Job: the arc that locks a divider's two legs at a chosen angle. Use the pivot axis as centre, with angles from the line on which the closed legs meet.

One leg holds it by a 3 mm rivet, swelling to 3.2 mm when set, at radius 62.5 mm and -5.1 degrees. The other leg carries a 4 mm locking screw at the same radius. That screw moves from 5 degrees, closed, to at least 81 degrees, and must be stopped before it leaves the arc.

Both legs' faces lie in one plane. The screw's 9.5 mm collar presses down with 420 N. Below the collar the screw is 7.5 mm long; at least 4 mm must stay in the 6 mm leg, and none may stick out behind.

Nothing may reach more than 79 mm sideways from the closed legs' meeting line. The arc passes up to 73 N along the chord between rivet and screw. Sweat and damp are normal. Yearly need: 8,000.

The screw's path is a circle about the pivot, so the slot is an arc of the same 62.5 mm radius. It is 4.6 mm wide, which gives the 4 mm screw 0.3 mm on each side. It ends at 97 degrees, where the screw stops.

A width of 12.5 mm seats the whole collar and leaves a 3.95 mm web on each side of the slot. At full opening the 73 N pull acts 23 mm from the middle of the arc. Even if the webs bend separately, they see 73 x 23 / 2 / (2 x 3.95² / 6) = about 160 MPa. C45 strip, hardened and tempered, carries that.

The strip is 2 mm thick, which leaves 5.5 mm of screw in the leg. Hole and slot are wider than that, so both can be pierced in the blanking die. The outer edge reaches 68.75 mm, inside the limit. Chrome plating keeps off rust.

CAD program (CadQuery, mm):

```python
"""Wing."""

from math import asin, cos, degrees, radians, sin
import cadquery as cq

LEG_W = 10.5
INNER_Y = 0.3  # the inner edges stand off the pivot, so that the points meet first
WING_R, WING_W, WING_T, SLOT_W = 62.5, 12.5, 2, 4.6
WING_START, SLOT_START, WING_END = -4, 4, 97


def polar(radius, angle):
    a = radians(angle)
    return radius * cos(a), radius * sin(a)


HOLE_ANGLE = degrees(asin((INNER_Y + LEG_W / 2) / WING_R))
HOLE = polar(WING_R, HOLE_ANGLE)  # where the wing crosses the middle of a leg
RIVET_HOLE_D = 3.2


def arc_slot(width, start, end):
    """A round-ended slot along the wing's arc, as thick as the wing."""
    r_in, r_out = WING_R - width / 2, WING_R + width / 2
    middle = (start + end) / 2
    (sx, sy), (ex, ey) = polar(WING_R, start), polar(WING_R, end)
    start_dx, start_dy = polar(width / 2, start - 90)
    end_dx, end_dy = polar(width / 2, end + 90)
    return (
        cq.Workplane("XY")
        .moveTo(*polar(r_out, start))
        .threePointArc(polar(r_out, middle), polar(r_out, end))
        .threePointArc((ex + end_dx, ey + end_dy), polar(r_in, end))
        .threePointArc(polar(r_in, middle), polar(r_in, start))
        .threePointArc((sx + start_dx, sy + start_dy), polar(r_out, start))
        .close()
        .extrude(WING_T)
    )


band = arc_slot(WING_W, WING_START, WING_END)
slot = arc_slot(SLOT_W, SLOT_START, WING_END)
rivet_hole = (
    cq.Workplane("XY")
    .moveTo(HOLE[0], -HOLE[1])
    .circle(RIVET_HOLE_D / 2)
    .extrude(WING_T)
)

result = band.cut(slot).cut(rivet_hole)
```
